We need the joint between a cylinder's round shank and a tube that stands square to it, 500 a year. A setter must be able to turn the shank to any angle, lock it with one hexagon key and trust it against a 20 N m knock.

From the centre of the shank, with x along it and z up the tube: the shank is 30 h9 and a wide cylinder body begins at x = 15.5. The neck to be gripped ends at x = -15. The shank continues behind it, and the joint must slide on from there.

The tube is 30 mm outside and 26 mm inside. It seats at z = 18 and has an M27 x 1 thread inside, 16 mm long, tightened to 40 N m.

The locking screw is M6 x 35 at 5 N m. Indoor use, 5 to 60 °C.

One screw and any angle mean a slit clamp. It is 6061-T6, sawn from 30 x 40 mm flat bar; the cone and spigot are turned, and the rest is done on the mill. The 30 mm thickness grips the whole neck and stays 0.5 mm off the cylinder body.

The slit is 2 mm wide, below the bore. The screw crosses it 22 mm below the centre, which leaves 3.7 mm between its clearance hole and the bore. The far jaw is tapped, so no nut is needed, and the screw has 14 mm of thread in it.

At 5 N m the M6 gives 4.2 kN. Levered about the top of the bore (37/15) that is 10.3 kN, and 0.15 x 2 x 10.3 kN x 15 mm = 46 N m, over twice the need.

A solid M27 x 1 spigot, 14 mm long, takes the tube. A 2 mm relief at its root lets the tube seat on the shoulder, and a cone blends the block into the tube's diameter.

The model, in FreeCAD:

```python
"""Arm head."""

import FreeCAD as App
import Part
from FreeCAD import Vector

BREAK = 0.3
CLEAR = {4: 4.5, 5: 5.5, 6: 6.6}  # clearance hole for each metric screw
FINE_THREAD = 27
FINE_EDGE = 1
RELIEF_D, RELIEF_W = 25, 2  # relief at the root of the M27 x 1 thread
SHANK_D = 30
HEAD_T, HEAD_W, HEAD_BOTTOM, HEAD_TOP = 30, 40, -29, 18
HEAD_CORNER, HEAD_FOOT, HEAD_CONE_D, SLIT_W = 1.5, 3, 29, 2
CLAMP_Z = -22
CLAMP_SCREW = 6
ARM_SPIGOT_L = 14


def section(points):
    """A closed outline as a face."""
    points = [Vector(*p) for p in points]
    return Part.Face(Part.makePolygon(points + points[:1]))


thread, top, reach = FINE_THREAD / 2, HEAD_TOP + ARM_SPIGOT_L, HEAD_W
x, y, c = HEAD_T / 2, HEAD_W / 2, HEAD_CORNER
bar = section([
    (-x + c, -y, HEAD_BOTTOM), (x - c, -y, HEAD_BOTTOM), (x, -y + c, HEAD_BOTTOM), (x, y - c, HEAD_BOTTOM),
    (x - c, y, HEAD_BOTTOM), (-x + c, y, HEAD_BOTTOM), (-x, y - c, HEAD_BOTTOM), (-x, -y + c, HEAD_BOTTOM),
]).extrude(Vector(0, 0, top - HEAD_BOTTOM))
foot = section([
    (-x + HEAD_FOOT, -y, HEAD_BOTTOM), (x - HEAD_FOOT, -y, HEAD_BOTTOM), (x, -y, HEAD_BOTTOM + HEAD_FOOT),
    (x, -y, top), (-x, -y, top), (-x, -y, HEAD_BOTTOM + HEAD_FOOT),
]).extrude(Vector(0, reach, 0))
turned = section([(r, 0, z) for r, z in [
    (0, HEAD_BOTTOM), (reach, HEAD_BOTTOM), (reach, HEAD_TOP - reach + HEAD_CONE_D / 2), (HEAD_CONE_D / 2, HEAD_TOP), (RELIEF_D / 2, HEAD_TOP),
    (RELIEF_D / 2, HEAD_TOP + RELIEF_W), (thread, HEAD_TOP + RELIEF_W), (thread, top - FINE_EDGE), (thread - FINE_EDGE, top), (0, top)]
]).revolve(Vector(0, 0, 0), Vector(0, 0, 1), 360)
head = bar.common(foot).common(turned)

head = head.cut(Part.makeCylinder(SHANK_D / 2, HEAD_T + 2, Vector(-HEAD_T / 2 - 1, 0, 0), Vector(1, 0, 0)))
for side in (1, -1):
    head = head.cut(Part.makeCone(SHANK_D / 2 + BREAK, SHANK_D / 2 - BREAK, 2 * BREAK,
                                  Vector(side * HEAD_T / 2, 0, 0), Vector(-side, 0, 0)))
head = head.cut(Part.makeBox(HEAD_T, SLIT_W, -HEAD_BOTTOM, Vector(-HEAD_T / 2, -SLIT_W / 2, HEAD_BOTTOM)))
for side, d in ((-1, CLEAR[CLAMP_SCREW]), (1, CLAMP_SCREW)):  # the far jaw is tapped
    head = head.cut(Part.makeCylinder(d / 2, HEAD_W / 2, Vector(0, side * HEAD_W / 2, CLAMP_Z), Vector(0, -side, 0)))

result = head.removeSplitter()
Part.show(result)
```
